Two antennas have to stand clear of a drone's metal frame, on an upright axis 66 mm out from its flat side. Measured from that axis at the frame's mid-height, the side has M4 threads 26 mm to each hand and 4 mm up, and a 14 mm cable hole at the middle. A separate lid carries the upper antenna. It closes this part at 22 mm up, is 42 mm round with a stem 32 mm wide toward the frame, and is held by 2.9 mm tapping screws 11 mm to each hand and 32 mm toward the frame; two tongues 26.8 mm apart over their outer faces drop inside. The lower aerial, 24 mm across and 30 g, hangs from an M8 stud with a 13 mm nut inside. It lives in sun and spray; 6,000 a year.

A plastic post doesn't shade the antennas, and sun rules out most cheap grades, so I mould it in ASA with 2.5 mm walls.

The plan is a keyhole: a 43 mm round for the aerial and a 32 mm stem that reaches the frame and covers the cable hole, so both thin cables run inside. It is open at the top, which lets one core form the room and lets a spanner reach the aerial's nut. The round part continues down to 43 mm below the datum, and its floor has an 8.5 mm hole for the stud. The stud and nut fill that hole and the lid has no gasket, so spray that gets in would stand 33 mm deep round the nut before it ran out at the cable hole. A 3 mm drain in the floor lets it out. It lies 14.5 mm from the axis, on the side away from the frame and 1 mm clear of the aerial, and a pin in the mould forms it.

Against the frame the stem widens into a 5 mm flange, 64 mm long, for the two M4 screws. Those holes and the cable hole lie across the mould's opening, so they are drilled afterwards. The lid's screw bosses are cored from below to keep their plastic thin and free of sinks.

CAD program (build123d, mm):

```python
"""Antenna post."""

import math
from collections import namedtuple
from build123d import *

DRAFT = 1
WALL, CORNER_R = 2.5, 1.2  # of mouldings, and of their inside corners
PITCH = {3: 0.5, 4: 0.7, 5: 0.8, 6: 1, 8: 1.25, 12: 1.5}
CLEAR = {3: 3.4, 4: 4.5, 5: 5.5, 6: 6.6, 8: 8.5}
PILOT_D, BOSS_D = 2.3, 6.5  # for 2.9 tapping screws
DRAIN_D = 3
FRAME_Y = 136
POST_Y = 202
POST_D = 43
POST_Z = (-43, 22, 63)
POST_EARS = (-26, 26)
POST_DRAIN = (0, -14.5)  # in the floor, just clear of the aerial
LEAD_IN = 1
Y = Vector(0, 1, 0)
Z = Vector(0, 0, 1)
ADD = Mode.ADD
CUT = Mode.SUBTRACT


def slope(angle):
    return math.tan(math.radians(angle))


def rect(x0, x1, y0, y1, r=0):
    with BuildSketch() as sketch:
        with Locations(((x0 + x1) / 2, (y0 + y1) / 2)):
            RectangleRounded(abs(x1 - x0), abs(y1 - y0), r) if r else Rectangle(abs(x1 - x0), abs(y1 - y0))
    return sketch.face()


def disc(d, x=0, y=0):
    with BuildSketch() as sketch:
        with Locations((x, y)):
            Circle(d / 2)
    return sketch.face()


def outline(points, r=0, inset=0):
    """A polygon, moved in by inset; a third number gives a corner its own radius."""
    corners = [Vector(*p[:2]) for p in points]
    radii = [p[2] if len(p) > 2 else r for p in points]
    if sum(a.cross(b).Z for a, b in zip(corners, corners[1:] + corners[:1])) < 0:
        corners, radii = corners[::-1], radii[::-1]
    moved = []
    for k, corner in enumerate(corners):
        a, b = (corner - corners[k - 1]).normalized(), (corners[(k + 1) % len(corners)] - corner).normalized()
        moved.append((corner + Z.cross(a + b) * (inset / (1 + a.dot(b))), radii[k] and max(radii[k] - inset * math.copysign(1, a.cross(b).Z), 0.5)))
    with BuildSketch() as sketch:
        Polygon(*[p for p, _ in moved], align=None)
        for p, radius in moved:
            if radius:
                fillet(sketch.vertices().sort_by_distance(p)[0], radius)
    return sketch.face()


def bossed(face, d, spots, mode):
    """Round bosses, blended into the outline of a wall or a room."""
    with BuildSketch() as sketch:
        add(face)
        add([disc(d, *p) for p in spots], mode=mode)
        fillet([v for v in sketch.vertices() if face.outer_wire().distance_to(v) < 0.01 and any(v.distance_to(p) < d for p in spots)], 2)
    return sketch.face()


def prism(face, start, end, draft=0, on=Plane.XY):
    """The face drawn from start to end along the plane's normal, narrowing by draft."""
    way = Z * abs(end - start)
    solid = Solid.extrude_taper(face, way, draft) if draft else Solid.extrude(face, way)
    return (solid if end > start else solid.mirror(Plane.XY)).moved(on.offset(start).location)


def pad(faces, start, end, draft=0, on=Plane.XY, mode=ADD):
    add([prism(f, start, end, draft, on) for f in (faces if isinstance(faces, list) else [faces])], mode=mode)


def pocket(faces, start, end, draft=0, on=Plane.XY):
    pad(faces, start, end, draft, on, CUT)


def spun(profile, at=Location(), inset=0):
    """A profile of (radius, z) turned about Z."""
    return Solid.revolve(Plane.XZ * outline(profile, inset=inset), 360, Axis.Z).moved(at)


def facing(point, way):
    return Plane(Vector(point), z_dir=way).location


Bore = namedtuple("Bore", "at way d depth kind", defaults=["drill"])


def drill_point(d):
    return d / 2 / slope(59)


def bore_profile(hole):
    r, depth = hole.d / 2, hole.depth
    if hole.kind == "tap":
        core, run = r - PITCH[hole.d] / 2, depth + 2 * PITCH[hole.d]
        return [(0, 0), (r, 0), (r, depth), (core, depth), (core, run), (0, run + drill_point(2 * core))]
    if hole.kind == "seat":
        return [(0, 0), (r + LEAD_IN / 2, 0), (r, LEAD_IN / 2), (r, depth), (0, depth)]
    if hole.kind == "sink":
        head, r = 1.12 * hole.d, CLEAR[hole.d] / 2
        return [(0, 0), (head, 0), (r, head - r), (r, depth), (0, depth)]
    return [(0, 0), (r, 0), (r, depth), (0, depth + drill_point(hole.d))]


def drill(holes):
    add([spun(bore_profile(h), facing(h.at, h.way)) for h in holes], mode=CUT)


def edges_at(part, axis, end):
    return part.faces().sort_by(axis)[end].outer_wire().edges()


def blend(builder, solid, radius, mode=ADD, where=lambda edge: True):
    """Joins or intersects, and rounds the edges along which the two meet."""
    combined = builder.part + solid if mode == ADD else builder.part & solid
    add(combined.solid().fillet(radius, new_edges(builder.part, solid, combined=combined).filter_by(where)), mode=Mode.REPLACE)


POST_REACH = POST_Y - FRAME_Y


def post_plan(inset=0):
    """A keyhole about the post's axis, its stem toward the frame."""
    with BuildSketch() as plan:
        Circle(POST_D / 2 - inset)
        add(rect(inset - 16, 16 - inset, 0, POST_REACH - inset))
        fillet(plan.vertices().group_by(Axis.Y)[-1], max(3 - inset, 2))
        fillet(plan.vertices().filter_by(lambda v: 5 < v.Y < 20), 5 + inset)
    return plan.face()


def post_hull(inset=0):
    bottom, seam, _ = POST_Z
    keyhole = bossed(post_plan(inset), BOSS_D, POST_SCREWS, CUT) if inset else post_plan()
    with BuildPart() as hull:
        for plan, start, end, draft in ((keyhole, seam, inset - seam, 0.6), (disc(POST_D - 1.3 - 2 * inset), 6 - seam, bottom + inset, DRAFT)):
            pad(plan, start, end, draft)
            fillet(edges_at(hull, Axis.Z, 0), CORNER_R)
    return hull.part


POST_EAR_Z, POST_EAR_T, POST_SCREWS = 4, 5, [(-11, 32), (11, 32)]
POST_HOLES = [*[Bore((x, POST_REACH + 1, POST_EAR_Z), -Y, CLEAR[4], POST_EAR_T + 2) for x in POST_EARS], Bore((0, POST_REACH + 1, 0), -Y, 14, 6)]


def post_pilots():
    return [prism(disc(PILOT_D + 0.1, *p), POST_Z[1], POST_Z[1] - 12, 0.6) for p in POST_SCREWS]


def post_cores():
    """The screws' bosses are cored out from below."""
    return [prism(disc(4.4, *p), -POST_Z[1], POST_Z[1] - 15, DRAFT) for p in POST_SCREWS]


drilled = True

with BuildPart() as post:
    add(post_hull())
    flange = rect(POST_EARS[0] - 6, POST_EARS[1] + 6, POST_REACH - POST_EAR_T - 0.2, POST_REACH, 1)
    blend(post, prism(flange, POST_Z[1], -8, 0.6), CORNER_R, where=lambda edge: edge.bounding_box().size.Z > WALL)
    add([post_hull(WALL), *post_pilots(), *post_cores()], mode=CUT)
    pocket([disc(CLEAR[8]), disc(DRAIN_D, *POST_DRAIN)], POST_Z[0], 0)
    if drilled:
        drill(POST_HOLES)

result = post.part
```
